A linear axis in a wet laboratory has its rail and ball screw in an open channel. This part closes the channel's right flank and carries one edge of a thin steel seal strip. Measure from the axis' mid-plane, the back of its base and the base's motor end. The base is 784 mm long; its top face is 24 mm up, reaches 34 mm out, and has M3 threads 28.5 mm out at 28, 225, 422 and 619 mm along. A motor block and an end cap, both 46.9 mm high, are screwed against its ends. The slider passes inside, up to 19.5 mm out, and its wing passes over at 47.5 mm. Its end pieces pass over lower, at 47.2 mm, and above 41.8 mm they also pass outside, from 23.1 mm out. A magnet strip 1.5 mm wide and 2 mm high has its inner side 20 mm out and its top at 46.9 mm. Loads are splashes and the magnet's pull; 120 are needed a year.

The section is the same over 784 mm, so it is extruded in 6063-T6, sawn, and drilled with four 3.4 mm holes. It stands between the motor block and the end cap, so it may be sawn up to 0.4 mm short, but never longer than the base, or they don't seat. At 120 a year that is 94 m of profile.

It is an angle. A flange 14 mm wide and 3 mm thick lies on the base and takes the screws. A 2.5 mm wall stands from it, 20 to 22.5 mm from the mid-plane, which leaves 0.5 mm to the slider inside and 0.6 mm to its end pieces outside.

The wall's top inner corner has a rebate of 1.5 × 2 mm for the magnet strip. The 1 mm lip left beside it locates the strip and ends level with it at 46.9 mm, so the seal lies flat and the wing clears the wall by 0.6 mm, and the end pieces clear it by 0.3 mm.

The model, in build123d:

```python
"""X right cover."""

import math
from types import SimpleNamespace as Sizes
from build123d import *

CLEAR = {3: 3.4, 4: 4.5, 5: 5.5, 6: 6.6}  # ISO 273 clearance holes
STAND_H = 246
STAND_T = 6
NEMA23 = Sizes(side=56.4, length=51, holes=47.14, pilot=38.1, shaft=6.35, stub=21, tapped=False)
NEMA17 = Sizes(side=42.3, length=48, holes=31, pilot=22, shaft=5, stub=20, tapped=True)
MGW12H = Sizes(width=24, height=8.5, pitch=40, top=14, gap=3.4, block=(60.4, 40), holes=28, deep=3.6, screw=(4, 10), bores=(4.5, 8), tap=7.1)
MGN12H = Sizes(width=12, height=8, pitch=25, top=13, gap=3, block=(45.4, 27), holes=20, deep=3.5, screw=(3, 8), bores=(3.5, 6), tap=5.3)
X = Sizes(name="X", origin=(-418, 367, STAND_H + STAND_T), length=784, width=68, wall=24, shoulder=27, neck=45, height=47, housing=130,
          slider=120, wing=32, table=58, pose=218, cover_pitch=197,
          channel=42, seat=9, port=26.5, axis=34.5, screw=12, lead=16, nut=(22, 24), flats=19, nose=18, table_rows=(-50, 0, 50),
          mounts=(110, 320, 530, 740), dowels=(150, 700), rail=MGW12H, motor=NEMA23,
          bumper="Large bumper", bumper_d=22, sensor_aside=14.5)
Y = Sizes(name="Y", origin=(-228, 319, 353), length=604, width=58, wall=20, shoulder=22, neck=35, height=40, housing=118,
          slider=92, wing=26.5, table=47, pose=130, cover_pitch=180,
          channel=34, seat=7, port=21.5, axis=29, screw=10, lead=12, nut=(19, 22), flats=17, nose=14, table_rows=(-22, 22),
          mounts=(18, 100, 182), dowels=(32, 168), rail=MGN12H, motor=NEMA17,
          bumper="Bumper", bumper_d=18, sensor_aside=11.5)
COVER_T = 2.5
COVER_FIRST = 28
EDGE_IN = 5.5
STRIP_T, STRIP_IN, STRIP_SLOPE, MAGNET_STRIP = 0.1, 1, 15, (1.5, 2)
PAD = (6, 24, 2)
SLIT = 0.5
TABLE_IN, TABLE_DOWELS = 4.75, [(-22, -1), (40, 1)]  # screws from the wing's edge; the X slider's dowels along it, and their side
FLOOR_UNDER = 20.5
BELT_CENTRES = 59
BUMPER_L = 7
BUMPER_SUNK = 2
BUMPER_PRESS = 0.5
SENSOR_BELOW = 6
BUMPER_OUT = BUMPER_L - BUMPER_SUNK
for a in (X, Y):
    a.top = a.height - STRIP_T  # the strip lies on the covers, the motor block and the end cap
    a.strip, a.under = a.neck - 2 * STRIP_IN, a.height + SLIT
    a.strip_r = a.slider / 4 / math.sin(math.radians(STRIP_SLOPE))
    a.lift = a.slider / 2 * math.tan(math.radians(STRIP_SLOPE / 2))
    a.bridge = math.floor(10 * (a.top + a.lift - PAD[2])) / 10
    a.table_holes = [(u, side * (a.wing - TABLE_IN)) for u in a.table_rows for side in (-1, 1)]
    a.table_dowels = [(u, side * (a.wing - TABLE_IN)) for u, side in TABLE_DOWELS if a is X]
    a.block_dowels = [(side * (a.channel / 2 - 2), 4) for side in (-1, 1)]
    a.floor = a.axis - FLOOR_UNDER
    a.edge = a.width / 2 - EDGE_IN
    a.carriage_top, a.carriage_at = a.seat + a.rail.top, a.rail.block[0] / 2 + 0.3
    a.sensor, a.bumper_seat = (a.sensor_aside, a.axis - SENSOR_BELOW), a.bumper_d - BUMPER_PRESS
    a.motor_axis = a.axis + BELT_CENTRES
    a.rail_length = a.length - 4
    a.rail_holes = [a.length / 2 + (k - n / 2) * a.rail.pitch for n in [(a.rail_length - 12) // a.rail.pitch] for k in range(n + 1)]
    a.cover_holes = [COVER_FIRST + k * a.cover_pitch for k in range(4)]
    a.strip_holes = a.neck / 2 - 4.5
    a.cap_screws, a.cap_dowels = [(-a.edge, a.wall - 4.5), (a.edge, 6)], [(-a.edge, 6), (a.edge, a.wall - 4.5)]
    a.wiper_holes = [(side * (a.wing - TABLE_IN), (a.under + a.table) / 2) for side in (-1, 1)]
    a.hood_screws = [(side * 12, 4.2) for side in (-1, 1)]
    a.travel = (BUMPER_OUT + a.slider / 2 - a.pose, a.length - BUMPER_OUT - a.nut[1] - a.slider / 2 - a.pose)
HANG = (Align.CENTER, Align.CENTER, Align.MAX)
PX = (1, 0, 0)
PZ = (0, 0, 1)


def facing(point, way, across=None):
    """A place at the point, with its z along way and its x along across."""
    return Location(Plane(origin=point, z_dir=way, x_dir=across))


def drill(d, depth, way, points, lead=0):
    """Holes in the face that looks along way; lead is a chamfer at their mouths."""
    with Locations(*[facing(p, way) for p in points]):
        Cylinder(d / 2, depth, align=HANG, mode=Mode.SUBTRACT)
        if lead:
            Cone(d / 2, d / 2 + lead, lead, align=HANG, mode=Mode.SUBTRACT)


def cover_section(a):
    with BuildSketch() as section:
        with BuildLine():
            inner, outer, edge = a.neck / 2 - COVER_T, a.neck / 2, a.width / 2
            rebate = [(inner + MAGNET_STRIP[0], a.top), (inner + MAGNET_STRIP[0], a.top - MAGNET_STRIP[1]), (inner, a.top - MAGNET_STRIP[1])]
            Polyline((inner, a.wall), (edge, a.wall), (edge, a.shoulder), (outer, a.shoulder), (outer, a.top), *rebate, close=True)
        make_face()
        fillet([v for v in section.vertices() if v.X >= outer and a.wall < v.Y <= a.shoulder], 1)
        fillet(section.vertices().sort_by_distance((outer, a.top))[0], 0.5)
    return section.sketch


a = X
side = -1

with BuildPart() as cover:
    extrude(Plane.YZ * cover_section(a), amount=a.length, dir=PX)
    drill(CLEAR[3], a.shoulder - a.wall, PZ, [(u, a.edge, a.shoulder) for u in a.cover_holes])
    if side < 0:
        mirror(about=Plane.XZ, mode=Mode.REPLACE)

result = cover.part
```
